This cover forms the front of a small peristaltic pump head and backs the tube while three rollers squeeze it, each with up to 45 N. Datum is the shaft axis and the case face. The tube, 4.5 outside with 1 mm walls, lies in a plane 11.8 ahead and leaves upward at x = ±8.5; a clip 6.8 wide and 2.4 thick holds it there from y = 15.5 to 17.9. The rollers reach radius 12.5, the rotor ends 19.4 ahead and the shaft tip 20 ahead. The back plate's front is 2 ahead; from it come 1.3 pegs, 1.8 long, at (±13.3, 11.5), (±13.9, -7.6), (±5.6, -14.8) and (±3.5, 15.7), and hooks at top and bottom that catch at radius 16.9, 7.55 ahead. Its ring, which holds the rollers' rear track, stands inside the race with 0.05 play, but is cut back to radius 15 toward the ports, and centres the cover; it reaches 7.9 ahead at the bottom and 8.8 at the top. At each side a latch pad 5.6 wide stands between radius 17.7 and 18.9, up to 6.6 ahead, and is pinched inward against the cover. It is opened by hand to change tubes, 20,000 covers a year.

The race sets the pump's seal. At radius 14 it leaves 14 - 12.5 = 1.5 mm for two walls of 1 mm each, a squeeze of a quarter before the head gives. Under the tube's 45 N the gap opens to 1.58 to 1.65 mm, so 0.35 to 0.42 mm of squeeze is left at work, or 17.5 to 21%. It keeps that radius over the lower half circle, then opens into a flank toward each port so that the tube recovers gently.

I mould it in acetal, which is stiff and slides well, with only 0.5 degree of draft on the race. Ports and clip grooves open to the back, so one core forms them with the race.

A track ahead of the tube carries the upper rollers. They back the shaft, which would otherwise bear the tube's push on the lower rollers alone. Eight sockets, 1.4 mm across, take the pegs and keep the walls from spreading; those at the sides and bottom have small bosses round them. Ledges at top and bottom take the hooks.

The front is 1.4 mm thick. A 4.6 mm eye in it clears the shaft's tip. Two side lugs carry no load.

CAD program (build123d, mm):

```python
"""Head cover."""

from math import hypot, radians, tan
from build123d import *

DRAFT = 0.5
LEAN = tan(radians(DRAFT))
UP = (Align.CENTER, Align.CENTER, Align.MIN)
MOUTH = 0.4
SHAFT_D = 2.3
RACE_R, HEAD_R, FLANK_R = 14, 16, 28
PLATE_T, TUBE_Z, STEP_Z, FACE_Z = 2, 11.8, 17, 21
RIM_R = RACE_R + (TUBE_Z - PLATE_T) * LEAN  # the race at the cover's rim
FACE_T = 1.4
NOSE_R, NOSE_EDGE, BLEND_R, EYE_D = 13.9, 2, 0.7, 4.6
SHOULDER, VALLEY, DECK_Z = (11.7, 15.6), (3.8, 14.4), 10
CHANNEL = [(2, 3.9), (7, 3)]  # y and half width: 7.8 for the flattened tube of 7.3, and 6 where it opens again
ROOM_Z, CROWN_Z, RING_Z = TUBE_Z + CHANNEL[0][1], TUBE_Z - CHANNEL[0][1], TUBE_Z - CHANNEL[1][1]
PORT_X, PORT_W, PORT_SLOT, PORT_TOP = 8.5, 9.4, 5.2, 20.4
CLIP_Y = 15.5
CLIP_T = 2.4
CLIP_W = 6.8
RING_PLAY = 0.05
LUG_IN, LUG_WEB, LUG_OUT, LUG_W, LUG_T, LUG_H, LUG_BEAD = 14.8, 16.2, 17.7, 6, 1, 3, 0.6
PADS, PAD_D, PAD_H = [(s * x, y) for x, y in ((13.6, 11.6), (14.2, -7.8), (5.7, -15.1)) for s in (-1, 1)], 2.4, 4.8
PEGS = [(s * x, y) for x, y in ((13.3, 11.5), (13.9, -7.6), (5.6, -14.8), (3.5, 15.7)) for s in (-1, 1)]  # 0.3 inside the pads' centres
PEG_HOLE = 1.4
PEG_L = 1.8
LEDGE_R, LEDGE_W, LEDGE_Z = 17.4, 5.8, 7.4
ARM_W = 3.5
FINGER_Z = 6.6
STOP_R = 17
GAP = 1.5  # roller to race; 1.58 to 1.65 under 45 N from the tube, against two walls of 1
TRACK_R, TRACK_RELIEF, TRACK_LEAD = RACE_R - GAP, 0.2, 0.9  # the tracks' lower halves are relieved
ROLLER_D = TRACK_R - SHAFT_D / 2  # at the tube; the tread has draft, and the roller leans by as much to lie flat on the shaft
CROWN_D = ROLLER_D + 2 * (TUBE_Z - CROWN_Z) * LEAN
CAP_T = 1.2
PLAY = 0.2
ROLLER_CHAMFER = 0.4


def head_outline():
    with BuildSketch() as outline:
        with BuildLine():
            TangentArc((HEAD_R, 0), SHOULDER, tangent=(0, 1))
            Polyline(SHOULDER, (PORT_X - 1, SHOULDER[1]), VALLEY)
            mirror(about=Plane.YZ)
            Line(VALLEY, (-VALLEY[0], VALLEY[1]))
            CenterArc((0, 0), HEAD_R, 180, 180)
        make_face()
        fillet(outline.vertices().group_by(Axis.Y)[-1], 2)
    return outline.sketch


def race_outline(radius):
    """A half circle below, which opens into a flank toward each port."""
    with BuildSketch() as outline:
        with BuildLine():
            loop = CenterArc((0, 0), radius, 180, 180)
            flank = JernArc(loop @ 1, (0, 1), FLANK_R, 26)
            mirror(flank, Plane.YZ)
            ThreePointArc(flank @ 1, (0, radius), (-(flank @ 1).X, (flank @ 1).Y))
        make_face()
    return outline.sketch


def port_block(width, low, high):
    """A U round the right-hand tube, open to the back, with draft on all sides."""
    length = TUBE_Z - PLATE_T
    with BuildPart() as block:
        with BuildSketch(Plane.XY.offset(PLATE_T)):
            with Locations((PORT_X, (low + high) / 2)):
                Rectangle(width + 2 * length * LEAN, high - low)
        extrude(amount=length + width, taper=DRAFT)
        with BuildSketch(Plane.XZ):
            with Locations((PORT_X, TUBE_Z)):
                Circle(width / 2 + 0.01)
                Rectangle(2 * width, length, align=(Align.CENTER, Align.MAX))
        extrude(amount=-2 * high, mode=Mode.INTERSECT)
    return block.part


def land(inner, outer):
    """The flat strip behind a lug, along which the tool reaches the lug's back."""
    with BuildPart() as strip:
        for z in (PLATE_T, STEP_Z):
            lean = (STEP_Z - z) * LEAN
            with BuildSketch(Plane((inner, 0, z))):
                Rectangle(outer - inner - lean, LUG_W + 2 * lean, align=(Align.MIN, Align.CENTER))
        loft(ruled=True)
    return strip.part


def pair(part):
    """A right-hand feature and its mirror image."""
    return [part, part.mirror(Plane.YZ)]


def beside_tube(side):
    """All that lies before (1) or behind (-1) the tube's channel."""
    far = 2 * HEAD_R
    edge = [(-far, CHANNEL[0][1]), *CHANNEL, (far, CHANNEL[1][1]), (far, far), (-far, far)]
    with BuildPart() as beside:
        with BuildSketch(Plane.YZ):
            Polygon(*[(y, TUBE_Z + side * z) for y, z in edge][::side], align=None)
        extrude(amount=far, both=True)
    return beside.part


def track(start, end, taper):
    """The rollers' room from start to end. Its upper half follows their treads, which fall away to both sides of the crown."""
    radius = SHAFT_D / 2 + CROWN_D + abs(CROWN_Z - start) * tan(radians(taper))
    with BuildPart() as room:
        with BuildSketch(Plane((0, -TRACK_RELIEF / 2, start))):
            SlotCenterToCenter(TRACK_RELIEF, 2 * radius, rotation=90)
        extrude(amount=end - start, taper=taper)
    return room.part


def track_edge(part, low, high):
    """The edges where a track meets the tube's channel."""
    return [e for e in part.edges() if all(low < p.Z < high and hypot(p.X, p.Y) < TRACK_R + 2 * TRACK_RELIEF for p in (e @ 0, e @ 0.5, e @ 1))]


rim, foot_y = Plane.XY.offset(PLATE_T), VALLEY[1] - 0.3
with BuildPart() as lug:
    with BuildSketch(Plane.XY.offset(STEP_Z)):
        with Locations(((LUG_IN + LUG_OUT) / 2, 0)):
            Rectangle(LUG_OUT - LUG_IN, LUG_W)
        with Locations((LUG_WEB + LUG_W / 2, 0)):
            Rectangle(LUG_W, LUG_W - 2 * LUG_T, mode=Mode.SUBTRACT)
        with Locations((LUG_OUT - LUG_BEAD / 2, 0)), GridLocations(0, LUG_W - 2 * LUG_BEAD, 1, 2):
            Circle(LUG_BEAD)
    extrude(amount=LUG_H)
    add(land(LUG_IN, LUG_WEB))
with BuildPart() as pads:  # bosses round the sockets
    with BuildSketch(rim):
        with Locations(*PADS):
            Circle(PAD_D / 2)
    extrude(amount=PAD_H, taper=1)
    fillet(pads.edges().group_by(Axis.Z)[-1], 0.5)
with BuildPart() as port:
    add(port_block(PORT_W, 10, PORT_TOP))
    fillet([e for e in port.faces().sort_by(Axis.Y)[-1].edges() if e.center().Z > PLATE_T + 1], 0.3)
with BuildPart() as nose:
    with BuildSketch(Plane.XZ):
        foot, edge = (NOSE_R, STEP_Z), (NOSE_R - (FACE_Z - STEP_Z) * LEAN, FACE_Z)
        Polygon((0, ROOM_Z), (LUG_IN, ROOM_Z), (LUG_IN, STEP_Z), foot, edge, (0, FACE_Z), align=None)
        for corner, radius in ((foot, BLEND_R), (edge, NOSE_EDGE)):
            fillet(vertices().sort_by_distance((*corner, 0))[0], radius)
    revolve(axis=Axis.Z)
    split(bisect_by=Plane.XZ.offset(-foot_y))
with BuildPart() as deck:  # between the ports; it falls to the nose
    with BuildSketch(Plane.YZ):
        Polygon((NOSE_R - 1, PLATE_T), (SHOULDER[1], PLATE_T), (SHOULDER[1] - 0.1, DECK_Z), (foot_y, STEP_Z - 1), (NOSE_R - 1, STEP_Z - 1), align=None)
    extrude(amount=PORT_X, both=True)
with BuildPart() as race:
    with BuildSketch(rim):
        add(race_outline(RIM_R))
    extrude(amount=ROOM_Z - PLATE_T + 1, taper=DRAFT)
    add(beside_tube(1), mode=Mode.SUBTRACT)
    with Locations(rim):  # leads the tube in
        Cone(RIM_R + MOUTH, RIM_R - MOUTH, 2 * MOUTH, align=UP)
with BuildPart() as hollow:  # the front track and the hollow of the nose
    add(track(PLATE_T, FACE_Z - FACE_T, 2 * DRAFT))
    chamfer(hollow.edges().group_by(Axis.Z)[-1], CAP_T)
with BuildPart() as roof:  # just clears the rollers, and keeps the rotor upright while the head is open
    with BuildSketch(Plane((0, TRACK_R, ROOM_Z))):
        Rectangle(2 * PORT_X - PORT_SLOT + 1, 4)
    extrude(amount=RING_Z + PLAY - ROOM_Z, taper=DRAFT)
    with Locations((0, RING_PLAY)):
        add(hollow.part, mode=Mode.SUBTRACT)
    with Locations((0, 0, RING_Z + PLAY)):
        Cone(TRACK_R + TRACK_LEAD, TRACK_R, TRACK_LEAD, align=UP, mode=Mode.SUBTRACT)
with BuildPart() as cover:
    with BuildSketch(rim):
        add(head_outline())
    extrude(amount=STEP_Z - PLATE_T)
    draft(cover.faces().filter_by(Axis.Z, reverse=True), rim, 1)
    fillet(cover.edges().group_by(Axis.Z)[-1], 0.8)
    add([nose.part, deck.part, *pair(port.part), *pair(lug.part), pads.part])
    with BuildSketch(rim):  # ledges for the back plate's hooks
        Rectangle(LEDGE_W, 2 * LEDGE_R)
        Rectangle(2 * PORT_X, LEDGE_R, align=(Align.CENTER, Align.MIN))
    extrude(amount=LEDGE_Z - PLATE_T, taper=DRAFT)
    with BuildSketch(rim):  # stops behind the latches' pads
        Rectangle(2 * STOP_R, ARM_W)
    extrude(amount=FINGER_Z - PLATE_T, taper=DRAFT)
    add([race.part, hollow.part], mode=Mode.SUBTRACT)
    chamfer(track_edge(cover.part, TUBE_Z, ROOM_Z + 0.1), ROLLER_CHAMFER)
    add(roof.part)
    add(pair(port_block(PORT_SLOT, 9, PORT_TOP + 1)), mode=Mode.SUBTRACT)
    add(pair(port_block(CLIP_W + 0.2, CLIP_Y - 0.15, CLIP_Y + CLIP_T + 0.15)), mode=Mode.SUBTRACT)
    with Locations(rim), Locations(*PEGS):  # sockets for the back plate's pegs
        Cylinder(PEG_HOLE / 2, PEG_L + 0.4, align=UP, mode=Mode.SUBTRACT)
    Hole(EYE_D / 2)

result = cover.part
```
